- Job: one of four equal members that hold a lander's main engine plate between its four propellant tanks.
- Lower neighbour: a spherical aluminium tank, outside radius 385 mm. Its centre is 834 mm from the craft's centre line.
- Upper neighbour: a flat horizontal aluminium plate, 420 mm across, on the centre line. Its underside is 450 mm above the tank's centre.
- The engine's flange, 194 mm across, sits under the middle of that plate and must stay clear.
- Load: 4.7 kN of thrust upward on the plate, shared by four. At touchdown, 57 kg of engine, plate and the helium reducer on it at 60 m/s² push the other way.
- Joined for good at both ends, in a vacuum.
- Needed: 4 a year.

The member should load the thin tank squarely, so I aim its axis at the tank's centre. That has a second benefit: a round tube on a radius meets a sphere in a plane circle, so a plain square saw cut fits and no saddle has to be milled.

At 33° the axis reaches the plate 141 mm from the centre line. The slanted end covers 105 to 178 mm, between the engine's flange at 97 and the plate's rim at 210. That end is sawn to lie flat under the plate.

Each tube pulls 4,700 / (4 × sin 33°) = 2.2 kN. In 40 × 3 mm tube, with 349 mm² of metal, that is 6 MPa, so welding may soften the 6061 without harm. The size gives stiffness and a long weld rather than strength. It is stock tube, 442 mm along its axis, with two saw cuts and one drilled hole.

The hole is a vent. Welded all round at both ends, a plain tube is shut: its heated air can blow through the last of the weld, and what stays inside is carried into the vacuum. So a 3 mm hole is drilled through one wall at mid-length before the tube is welded in. It is on the underside, in line with the longest side of the slanted end. At its edge the stress is about three times the tube's, or 19 MPa, which is still low, and the welds' heat doesn't soften the metal there.

The model, in build123d:

```python
"""Truss tube, drawn along z: the origin is the middle of its square end on the tank, and the slanted end goes under the plate."""

import math
from build123d import *

SEAM = 0.1  # fit-up gap for the weld on the tank
TANK_R = 385
TANK_Z = 850
THRUST_Z = 1300
TRUSS_D, TRUSS_WALL, TRUSS_UP = 40, 3, 33
TRUSS_VENT = 3  # lets the air out during welding and in the vacuum
TRUSS_FROM = math.sqrt(TANK_R**2 - (TRUSS_D / 2 - TRUSS_WALL) ** 2) + SEAM
TRUSS_TO = (THRUST_Z - TANK_Z) / math.sin(math.radians(TRUSS_UP))
d = TRUSS_D
wall = TRUSS_WALL
length = TRUSS_TO - TRUSS_FROM
angle = 90 - TRUSS_UP

with BuildPart() as piece:
    with BuildSketch():
        Circle(d / 2)
        if wall:
            Circle(d / 2 - wall, mode=Mode.SUBTRACT)
    extrude(amount=length + 2 * d)
    split(bisect_by=Plane(Pos(0, 0, length) * Rot(0, -angle, 0)), keep=Keep.BOTTOM)
    with Locations(Pos(0, 0, length / 2) * Rot(0, 90, 0)):  # through the underside only
        Cylinder(TRUSS_VENT / 2, d, align=(Align.CENTER, Align.CENTER, Align.MIN), mode=Mode.SUBTRACT)

result = piece.part
```
